- Holds the steel core of one fang on a rocking cross shaft, in the head of a display figure.
- Datum: the shaft's axis, at the fang's middle plane.
- Shaft: 12 mm, alloy steel. It may be given a flat up to 1 mm deep.
- Toward the body's middle, a bush's flange begins 8.5 mm from the datum.
- The core is a 12 mm steel rod that leaves forward, 60 degrees above level. It is joined for good.
- The hub itself must come off the shaft. A tool reaches it only from above and behind, at about 45 degrees.
- A hand on the fang asks 14 N m round the shaft, either way.
- Rocks 10 degrees each way, 30 times a minute, indoors.
- 100 a year.

The core is welded in, so the hub is S355, turned as a plain collar. It is 16 mm long, which leaves 0.5 mm to the bush's flange, and 30 mm across.

A 12.1 mm seat, 4 mm deep, holds the core while it is welded and leaves 5 mm of steel above the 12 mm bore.

To come off again, the hub is held by an M8 set screw on the shaft's flat. The screw points up and back at 45 degrees, where the tool comes from, so its hole lies 75 degrees from the core. The wall gives it 9 mm, and a screw 10 mm long on a 1 mm flat ends flush with the rim.

The screw's tip is 5.5 mm wide and resists turning at its edge: 14 N m / 2.75 mm = 5.1 kN, or 139 MPa in its core. The thread is cut and the bore reamed after welding, which would pull both out of true.

CAD program (build123d, mm):

```python
"""Wire hub. Carries a fang, with a set screw on a flat of the shaft."""

from build123d import *

BASE = (Align.CENTER, Align.CENTER, Align.MIN)
EDGE = 0.5  # lead-in chamfer on turned ends and bores
WIRE_SEAT = 12.1
WIRE_PILOT = 4
SHAFT_D = 12
COLLAR_D = 30
COLLAR_L = 16
SET_ANGLE = 75
ALONG = Rot(0, 90, 0)  # lays a turned piece's axis along x
WIRE_FOOT = COLLAR_D / 2 - WIRE_PILOT


def turned(steps, bore=0):
    """A piece of (diameter, to z) steps after a first z, its ends and the mouths of its bore chamfered."""
    with BuildPart() as piece:
        z = steps[0]
        for d, end in steps[1:]:
            with Locations((0, 0, z)):
                Cylinder(d / 2, end - z, align=BASE)
            z = end
        if bore:
            Hole(bore / 2)
        rims = piece.edges().filter_by(GeomType.CIRCLE).group_by(Axis.Z)
        chamfer(rims[0] + rims[-1], EDGE)
    return piece.part


def wire_hub_blank():
    """A core is welded in with the hub on a mandrel and the core's tip against a stop, which sets its roll."""
    with BuildPart() as hub:
        add(turned([-COLLAR_L / 2, (COLLAR_D, COLLAR_L / 2)], SHAFT_D))
        with Locations(Pos(WIRE_FOOT, 0, 0) * ALONG):
            Cylinder(WIRE_SEAT / 2, COLLAR_D, align=BASE, mode=Mode.SUBTRACT)
    return hub.part


with BuildPart() as hub:
    add(wire_hub_blank())
    with Locations(Rot(0, 0, -SET_ANGLE) * ALONG):
        Cylinder(8 / 2, COLLAR_D, align=BASE, mode=Mode.SUBTRACT)

result = hub.part
```
